This part does the filtering in an exhaust element for a rotary vane vacuum pump. Oil mist enters its bore at up to 6.8 m3/h and 80 C, and clean gas and drained oil must leave from the outside. It should catch 90% of 0.3 micron droplets and lose under 100 mbar when wet.

Measure from its lower end. Flat rubber rings, 50 mm outside and 25 mm inside, are glued over the ends at 0 and 26 mm. Through them a housing clamps the part with 200 N on a 37.5 mm circle. Spigots of 24.5 mm centre it at both ends. The housing's bore is 60 mm, and oil needs at least 3 mm clear all round; allow 1.25 mm for tolerances and play. If the part blocks, it must hold 1 bar from inside. We make 10,000 a year, buy in filter media, and can saw but not mould or cure.

Since the part must carry 200 N as well as filter, I make it a thick plain tube of phenolic-bonded glass fibre, with no core or cage. The bore is 25 mm, to clear the spigots. The outside is 50 mm, matching the rings, and leaves 5 mm to the housing, or 3.75 mm at worst. The length is the 26 mm between the rings.

The medium is ordered in three layers: 9.7 mm of coarse fibre at the bore, 0.3 mm of microfibre for the smoke, and 2.5 mm of coarse fibre outside for drainage. The microfibre starts at 44.4 mm diameter, where gas is slower than at the bore, and lies clear of the clamp's circle. If it blocks, the outer layer sees 0.1 x 23.75 / 2.5 = 0.95 MPa, against 4 MPa ordered. Capture and wet loss need testing on samples.

It is sawn from cured lengths, one cut a piece. Bore and outside stay as formed, so the only cut fibres lie under the glue.

The part in build123d (millimetres):

```python
"""Filter tube. Self-supporting coalescing wall, without core or cage."""

from build123d import *

OUTSIDE_D = 50
BORE_D = 25  # centres on the housing's spigots, which follow no standard
TUBE_L = 26

with BuildPart() as tube:
    # The layers, the pores and the flecked grain of the fibre are left to the material
    with BuildSketch():
        Circle(OUTSIDE_D / 2)
        Circle(BORE_D / 2, mode=Mode.SUBTRACT)
    extrude(amount=TUBE_L)

result = tube.part
```
